When worn batteries are changed in the workshop, a row of five blocks has to come up out of its steel case in one piece, although no fingers fit beside it. The row weighs 9.25 kg and is 450 mm long, give or take 5 mm, 101 mm wide and 70 mm high, with 2 mm radii on the edges across its ends; design what lifts it, for 8,000 rows a year, knowing that it stays in place in service at 0 to 40 °C, close to 120 V terminals along one side of the row. Taken from the row's underside and centre line, there is 0.25 mm of space below, the cover lies 79.75 mm up within 27 mm of that line, foam pads press on the top 80 mm or more from each end, and the ends are squeezed between a rubber buffer and a sliding stop.

Only 0.25 mm is free under the row, so the lifting part has to be a film. Flame-retardant polycarbonate of that thickness also insulates, which matters beside the terminals. It is self-adhesive and cut flat with a steel-rule die, a cheap tool for 8,000 a year.

The strap sticks under all five blocks and up both ends, so they rise together. It is 50 mm wide. At the ends it adds only 0.5 mm to the row's length, which the sliding stop takes up.

Each end folds over the top as a flap 45 mm long, which ends short of the foam pads, lies flat under the cover and can be reached from above. A 34 x 16 mm slot in each flap takes the fingers. The row weighs 91 N, or about 45 N a flap, and the two 8 mm strips beside the slot carry 45 / (2 x 8 x 0.25) = 11 MPa.

CAD program (CadQuery, mm):

```python
"""Lifting strap. Film stuck under a row and up its ends, which joins the five blocks; its two free flaps are the handles.
Origin on the row's centre line at mid-length, on the film's underside, 0.25 below the row's underside"""

import cadquery as cq

BLOCK_L = 90
BLOCK_W = 70
BLOCK_R = 2
ROW = 5
LINER_T = 0.25
STRAP_W, STRAP_FLAP, STRAP_SLOT = 50, 45, (34, 16)
ROW_L = ROW * BLOCK_L

m = LINER_T / 2
end, top = ROW_L / 2 + m, BLOCK_W + LINER_T + m

# closed band around the row
inside = (
    cq.Workplane("XY", origin=(0, 0, LINER_T))
    .box(STRAP_W, ROW_L, BLOCK_W, centered=(True, True, False))
    .edges("|X")
    .fillet(BLOCK_R)
)
strap = (
    cq.Workplane("XY")
    .box(STRAP_W, ROW_L + 2 * LINER_T, BLOCK_W + 2 * LINER_T, centered=(True, True, False))
    .edges("|X")
    .fillet(BLOCK_R + LINER_T)
    .cut(inside)
)

# opening between the two free flaps
gap = cq.Workplane("XY", origin=(0, 0, top)).box(
    2 * STRAP_W, 2 * (end - STRAP_FLAP), 2 * LINER_T
)
strap = strap.cut(gap)

# handle slots
slots = (
    cq.Workplane("XY", origin=(0, 0, top - LINER_T))
    .pushPoints([(0, -(end - STRAP_FLAP / 2)), (0, end - STRAP_FLAP / 2)])
    .slot2D(*STRAP_SLOT)
    .extrude(2 * LINER_T)
)
strap = strap.cut(slots)

result = strap
```
